One gear design serves three shafts of a tool drive: a central shaft drives two spindles at 1:1.

- Centres: 39 mm from the central shaft to each spindle; the spindles are 54 mm apart and their gears must not touch.
- Shafts: 15 mm, key 5 x 5. From the shoulder, the circlip bears at 14 mm and the shaft ends at 16.3 mm.
- A wall stands round each shaft up to 4 mm from the shoulder. Its opening is 26 mm on the spindles and 40 mm on the central shaft.
- A cover closes the room 17.2 mm from the shoulder.
- Torque 20 N m through one mesh at a time, reversing for taps; up to 6,000 rpm.
- Backlash 0.03 to 0.10 mm per mesh.
- Greased for the time between overhauls.
- 720 gears a year.

Equal gears on 39 mm centres have a 39 mm pitch circle: module 1.5 with 26 teeth. Tips are 42 across, so the spindle gears pass each other with 12 mm between them.

The hub, 24 in diameter and 5 long, reaches through the 26 mm opening to the shoulder and holds the teeth 1 mm off the wall. The toothed part is 11 wide. Tooth force is 20 / 0.0195 = 1,030 N, and root stress 1,030 / (11 × 1.5 × 0.35) = 178 MPa.

The circlip lies in a recess 25 wide and 2 deep. The teeth can thus run 2 mm past the face that it bears on, inside the cover, while 14 mm of keyway stays in the hub. The key bears there at about 90 MPa.

The gear is hobbed in 16MnCr5, with both ends of the teeth open for the hob. It is then case-hardened for wear, and bore and flanks are ground to leave 0.08 of backlash.

The model, in FreeCAD:

```python
"""Spur gear."""

from math import acos, cos, pi, radians, sin, tan
import FreeCAD as App
import Part
from FreeCAD import Vector

MODULE, TEETH, GEAR_W, PRESSURE = 1.5, 26, 11, radians(20)
GEAR_HUB_D, GEAR_HUB_L, GEAR_RECESS = 24, 5, (25, 2)  # the circlip lies in the recess
HUB_CHAMFER = 0.3
BACKLASH = 0.08  # per mesh, with the flanks ground after hardening
GEAR_BORE = 15
KEY_W = 5
KEYWAY_TO = 9.8
GEAR_L = GEAR_HUB_L + GEAR_W


def bore(d, depth):
    return Part.makeCylinder(d / 2, depth, Vector(0, 0, GEAR_L - depth))


def hub_keyway():
    return Part.makeBox(KEYWAY_TO, KEY_W, 100, Vector(0, -KEY_W / 2, -50))


pitch = MODULE * TEETH / 2
base, root, tip = pitch * cos(PRESSURE), pitch - 1.25 * MODULE, pitch + MODULE


def point(r, side):
    roll = acos(min(base / r, 1))
    half = pi / 2 / TEETH - BACKLASH / 4 / pitch + tan(PRESSURE) - PRESSURE - tan(roll) + roll
    return Vector(r * cos(half), side * r * sin(half), 0)


def flank(side):
    curve = Part.BSplineCurve()
    curve.interpolate([point(base + (tip - base) * k, side) for k in (0, 0.1, 0.3, 0.6, 1)])
    return curve.toShape()


# One tooth and the root land after it, counterclockwise
step = 360 / TEETH
land_middle = Vector(root * cos(pi / TEETH), root * sin(pi / TEETH), 0)
next_tooth = App.Rotation(Vector(0, 0, 1), step).multVec(point(root, -1))
tooth = [
    Part.makeLine(point(root, -1), point(base, -1)),
    flank(-1),
    Part.Arc(point(tip, -1), Vector(tip, 0, 0), point(tip, 1)).toShape(),
    flank(1),
    Part.makeLine(point(base, 1), point(root, 1)),
    Part.Arc(point(root, 1), land_middle, next_tooth).toShape(),
]
outline = Part.Wire([e.rotated(Vector(0, 0, 0), Vector(0, 0, 1), k * step) for k in range(TEETH) for e in tooth])
toothed = Part.Face(outline).extrude(Vector(0, 0, GEAR_W))
toothed.translate(Vector(0, 0, GEAR_HUB_L))

hub = Part.makeCylinder(GEAR_HUB_D / 2, GEAR_HUB_L)
hub = hub.makeChamfer(HUB_CHAMFER, [e for e in hub.Edges if e.BoundBox.ZMax < 0.01])

gear = hub.fuse(toothed).removeSplitter()
gear = gear.cut(bore(GEAR_BORE, GEAR_L))
gear = gear.cut(bore(*GEAR_RECESS))
gear = gear.cut(hub_keyway())

result = gear.removeSplitter()
Part.show(result)
```
